Fixed axle for a roll of cover tape, with a friction brake on its free end.

- Datum: the arm's face; z toward the operator, mm.
- A block with a 12 bore clamps it from z 0 to 28.
- The roll's sleeve turns on 12 mm bronze bushes at z 114 to 126 and 206 to 218. A set collar sits behind it, at z 101 to 111.
- A brake disc, z 221 to 229, must slide but not turn; its torque is up to 0.1 N·m, and it follows 2 of felt wear toward the arm.
- Beyond it come a spring and an M8 thumb nut, which works between z 251 and 281.
- Roll: up to 1.3 kg, its middle at most at z 150. Its sleeve and discs weigh another 1.5 kg, centred near z 160.
- Wiped with alcohol. 150 a year.

Bushes, collar and clamp all want 12 mm, so one plain diameter serves them: 11.96 mm, which leaves 0.04 mm to run in the bushes. It is turned from 303 stainless, which cuts well and needs no coating that could wear off.

The load is light. Roll, sleeve and discs put 27 N about 127 mm beyond the clamp: 3.4 N·m on a section modulus of 168 mm³ is 20 MPa, and the sag at the roll is about 0.1 mm.

A flat 5 mm from the axis, from z 219 to the shoulder at 227, keeps the brake disc from turning. It starts 2 mm behind the disc, so the disc can follow the wearing felt. At the shoulder the spindle steps down to 8 mm, and an M8 thread covers the last 55 mm up to z 292. That holds the nut over its whole range. A 1.5 mm chamfer at the tip helps the nut start.

CAD program (OpenSCAD, mm):

```openscad
// Cover spindle.

$fn = 96;

RUN = 0.04;  // taken off a shaft that turns or slides in its bore
FLAT_AT = 5;
REAR_Y = -6;
DISC_T = 3;
FELT_T = 3;
COVER_ARM_T = 10;
COVER_SLEEVE_L = 104;
COVER_REAR_Y = REAR_Y + DISC_T;
COVER_PRESSER_T = 8;
COVER_TIP_Y = -181;
COVER_PRESSER_Y = COVER_REAR_Y - COVER_SLEEVE_L - FELT_T;
CAB_Y = 121;

root = CAB_Y - COVER_ARM_T;
r = (12 - RUN) / 2;
tip_r = 8 / 2;
shoulder = root - COVER_PRESSER_Y + COVER_PRESSER_T - 2;
length = root - COVER_TIP_Y;
root_chamfer = 0.5;
tip_chamfer = 1.5;

module spindle() {
    rotate_extrude()
        polygon([
            [0, 0],
            [r - root_chamfer, 0],
            [r, root_chamfer],
            [r, shoulder],
            [tip_r, shoulder],
            [tip_r, length - tip_chamfer],
            [tip_r - tip_chamfer, length],
            [0, length]
        ]);
}

difference() {
    spindle();
    // keeps the brake disc from turning
    translate([-6, -7, root - COVER_PRESSER_Y - 2])
        cube([12, 7 - FLAT_AT, COVER_PRESSER_T + 2]);
}
```
